The tail of a drone needs a level platform for its parachute case, two antennas and a cover. Datum: centre of the rear cross beam, on the frame's top face; x across, y rearward.

- Frame: M6 threads at x ±134, y -1 and 22.
- Two upright bearers, 10 mm thick, at x ±66. They pass up through the platform from y -12.5 to 12.5 and support it from below further back.
- Parachute case: 210 x 136 mm, 1.5 kg, centred at y 119. A well of 96 x 122 mm, with corners of 15 mm radius, hangs below it. M5 screws come up through the bearers at x ±66, y 73 and 165.
- Antennas: 75 g each, M3 screws from above at x ±163, y -42 and 16.
- Cover: 276 x 166 mm, centred at y 119; screws from below at x ±120, y 59 and 179.
- Antenna leads go down at x ±108, y -30.
- The parachute's opening pull goes into the bearers. Rain; 100 a year.

The bearers take the heavy loads, so a flat plate is enough: 3 mm 5052, laser-cut, with no bends. The thickness follows from the antennas. Their M3 screws are tapped straight into the sheet, and 3 mm gives six turns of thread without loose nuts underneath.

A window of 100 x 125 mm lets the parachute's well hang through, with 1 to 2 mm to spare on each side. Slots of 12 x 32 mm clear the bearers.

The plate is 370 mm wide at the antennas and narrows to 280 mm behind them, just wider than the cover. It ends 2 mm behind the cover's rear edge. The 20 mm lead holes take grommets with a 16 mm way.

A router breaks the edges, because people reach in here to rig the parachute; then the holes are tapped and the plate is anodised.

The part in CadQuery (millimetres):

```python
"""Rear deck. Its underside is z = 0; y counts rearward from the middle of the aircraft, so the centre of the rear cross beam is at y = 289."""

import cadquery as cq

SIDES = (-1, 1)
CLEARANCE = {3: 3.4, 4: 4.5, 5: 5.5, 6: 6.6, 8: 9}
GROMMET_WALL = 2
SMALL_WAY = 16
NODE_X = 193
NODE_Y = 289
BEAM_W = 25
NODE_SCREWS = [(-59, -22), (-59, 1), (-5, 33)]
DECK_T = 3
CHIN_BOLT_X = 66
GUSSET_T = 10
RTK_AT = (163, 276)
RTK_SCREW = 29
CHUTE_Y = 408
REAR_COVER_SIZE = (276, 166, 50)
REAR_BOSS_X = 120
CHUTE_SCREWS = {-46: 32, 46: 12}


def both_sides(half):
    """A right half outline, closed by its mirror image."""
    return [*half, *((-x, y) for x, y in reversed(half))]


def block(x0, x1, y0, y1, z0, z1, r):
    """Extrudes an oblong upward, with rounded corners."""
    return (
        cq.Workplane("XY", origin=(x0, y0, z0))
        .box(x1 - x0, y1 - y0, z1 - z0, centered=False)
        .edges("|Z")
        .fillet(r)
    )


DECK_SCREWS = [(s * (NODE_X + x), NODE_Y - y) for s in SIDES for x, y in NODE_SCREWS[:2]]
REAR_DECK_HOLES = [(s * RTK_AT[0], RTK_AT[1] + y * RTK_SCREW) for s in SIDES for y in SIDES]
REAR_DECK_WAYS = [(s * 108, 259) for s in SIDES]
REAR_BOSSES = [(x * REAR_BOSS_X, y * 60) for x in SIDES for y in SIDES]

deck = (
    cq.Workplane("XY")
    .polyline(both_sides([(185, 240), (185, 314), (140, 340), (140, CHUTE_Y + REAR_COVER_SIZE[1] / 2 + 2)]))
    .close()
    .extrude(DECK_T)
    .edges("|Z")
    .fillet(10)
    .cut(block(-50, 50, 345, 470, 0, DECK_T, 15))
)
for s in SIDES:
    deck = deck.cut(
        block(
            s * CHIN_BOLT_X - GUSSET_T / 2 - 1,
            s * CHIN_BOLT_X + GUSSET_T / 2 + 1,
            NODE_Y - BEAM_W / 2 - 2,
            NODE_Y + BEAM_W / 2 + 5,
            0,
            DECK_T,
            2,
        )
    )

deck = (
    deck.faces(">Z")
    .workplane(origin=(0, 0, 0))
    .pushPoints(REAR_DECK_HOLES)
    .hole(3)
    .pushPoints(DECK_SCREWS)
    .hole(CLEARANCE[6])
    .pushPoints([(s * CHIN_BOLT_X, CHUTE_Y + y) for s in SIDES for y in CHUTE_SCREWS])
    .hole(CLEARANCE[5])
    .pushPoints([(x, CHUTE_Y + y) for x, y in REAR_BOSSES])
    .hole(4.2)
    .pushPoints(REAR_DECK_WAYS)
    .hole(SMALL_WAY + 2 * GROMMET_WALL)
)

result = deck
```
